Floor dirt and mop water must stay out of a guide robot's wheel bearings. This cap closes their housing and holds the outer bearing in.

Measure from the housing's end face, with z toward the wheel. The housing is 56 across with a 42 mm bore, and the bearing's face lies 2 inside, at z = -2. The bearing's inner ring is 27 across and turns; its outer ring must be kept from moving out. Four M3 threads, 9 deep, lie on a 49 circle, and the screws are M3 x 12 with heads 1.65 high.

A 25 mm sleeve turns through the middle. A bought lip seal, 25 x 32 x 4, runs on it. The wheel's disc turns at z = 10. The cap carries only light side thrust when the robot turns. 40 a year.

Only 10 mm lies between housing and wheel, and seal, screw heads and running clearance must share it. The cap's plate is 6 thick and stands 0.05 off the housing. The screw heads end at 7.7, which leaves 2.3 to the turning wheel, and the screws reach 5.95 into the housing.

The seal presses into a 32 mm seat, 4 deep from the outside, so its lip faces the dirt and it can be changed without opening the bearings. Behind it a 29 mm bore leaves a 1.5 mm ledge for the seal to stop on and 2 mm round the sleeve.

A spigot 41.95 across and 2.5 long centres the cap and, once faced to length, clamps the bearing's outer ring. The same 29 mm bore keeps it off the 27 mm inner ring.

A spigot only 2 long wouldn't surely hold the outer ring. Two bearings sit in the housing, and each may be 0.12 narrower than its nominal 12, so the ring could slide out by 0.24. At assembly, before the seal goes in, the spigot is faced back to 0.05 more than the measured depth from the housing's end to the ring, so that the screws clamp the ring. The narrowest bearings need 2.29, which leaves 0.21 for turning tolerances. Facing takes off most of the spigot's chamfer, so its edge is chamfered again in the same setting.

Between bare metal faces, mop water could creep in past the lip seal. A thin coat of silicone flange sealant therefore goes over the housing's whole end face before the cap is screwed on; it also fills the 0.05 gap that the spigot leaves.

It is turned from 6061 bar, from both sides, and the screw holes are drilled in a jig. Lead-in chamfers of 0.5 help seal and spigot to enter.

The part in CadQuery (millimetres):

```python
"""Bearing cap."""

import cadquery as cq

CLEAR = {3: 3.4, 4: 4.5, 5: 5.5, 6: 6.6, 8: 9, 10: 10.5}
BEARING = (20, 42, 12)
HOUSING_D = 56
CAP_SPIGOT, CAP_T, CAP_CIRCLE, CAP_BORE, SEAL = 2.5, 6, 49, 29, (25, 32, 4)  # the spigot is faced back at assembly, to clamp the outer ring
LEAD_IN = 0.5

spigot = (
    cq.Workplane("XY")
    .circle((BEARING[1] - 0.05) / 2)
    .extrude(-CAP_SPIGOT)
    .edges("<Z")
    .chamfer(LEAD_IN)
)

result = (
    cq.Workplane("XY")
    .circle(HOUSING_D / 2)
    .extrude(CAP_T)
    .union(spigot)
    .faces(">Z")
    .workplane()
    .cboreHole(CAP_BORE, SEAL[1], SEAL[2])
    .faces(">Z")
    .edges()
    .chamfer(LEAD_IN)
    .faces(">Z")
    .workplane()
    .polarArray(CAP_CIRCLE / 2, 0, 360, 4)
    .hole(CLEAR[3])
)
```
